Mitre gears in a robot's wrist run in flanged bearing sleeves that are screwed into cast housings. Castings and sleeves vary, so each gear's depth of mesh is set by what lies under the sleeve's flange.

All sizes are from the sleeve's axis. The sleeve's body is 39.98 mm across and sits in a 40 mm bore. An O-ring near its inner end stands out to 40.4 mm until the bore presses it in. Its flange is 57 mm across with two flats 44 mm apart, because the next sleeve stands only 45 mm away. Two M3 screws pass at 24.5 mm on either side, on the line parallel to the flats. The nominal gap under the flange is 0.3 mm, and 0.1 mm more or less changes the backlash by about 0.05 mm. The gears' grease may reach it. Each robot has five such places, which makes 7,500 a year.

A flat piece under the whole flange keeps the sleeve square, which loose washers under two screws would not. So the outline follows the flange: 57 mm round, cut off at 44 mm.

The hole is 40.2 mm, which slips over the sleeve's body and still leaves 1.9 mm of metal at the flats. The O-ring goes on after the shim, and comes off before a change of shim, or the sheet's edge could cut it. Two 3.4 mm holes clear the screws and keep the shim from turning.

Nominal thickness is 0.3 mm, and the fitter takes a thinner or thicker one to reach the backlash. Thickness comes from the rolled sheet, so no face needs machining. The sheet is stainless, which needs no coating that would alter the thickness. Laser cutting makes every thickness from one drawing, with no punch to buy.

The model, in CadQuery:

```python
"""Sleeve shim."""

import cadquery as cq

CLEAR = {3: 3.4, 4: 4.5, 5: 5.5, 6: 6.6, 8: 9.0, 12: 13.5, 16: 18.0}

GEAR_FLOOR = 52
SHIM = 0.3
SLEEVE_BORE, SLEEVE_FLATS, SLEEVE_SPOTS = 40, 44, [(0, -24.5), (0, 24.5)]
# Steps are (diameter, from, to).
SLEEVE_OUTER = [(SLEEVE_BORE - 0.02, 30, GEAR_FLOOR + SHIM), (57, GEAR_FLOOR + SHIM, 55)]

floor = cq.Workplane("XY", origin=(0, 0, GEAR_FLOOR))

shim = (
    floor.circle(SLEEVE_OUTER[1][0] / 2)
    .circle(SLEEVE_BORE / 2 + 0.1)
    .extrude(SHIM)
    .intersect(floor.rect(SLEEVE_FLATS, 60).extrude(SHIM))
    .cut(floor.pushPoints(SLEEVE_SPOTS).circle(CLEAR[3] / 2).extrude(SHIM))
)

result = shim
```
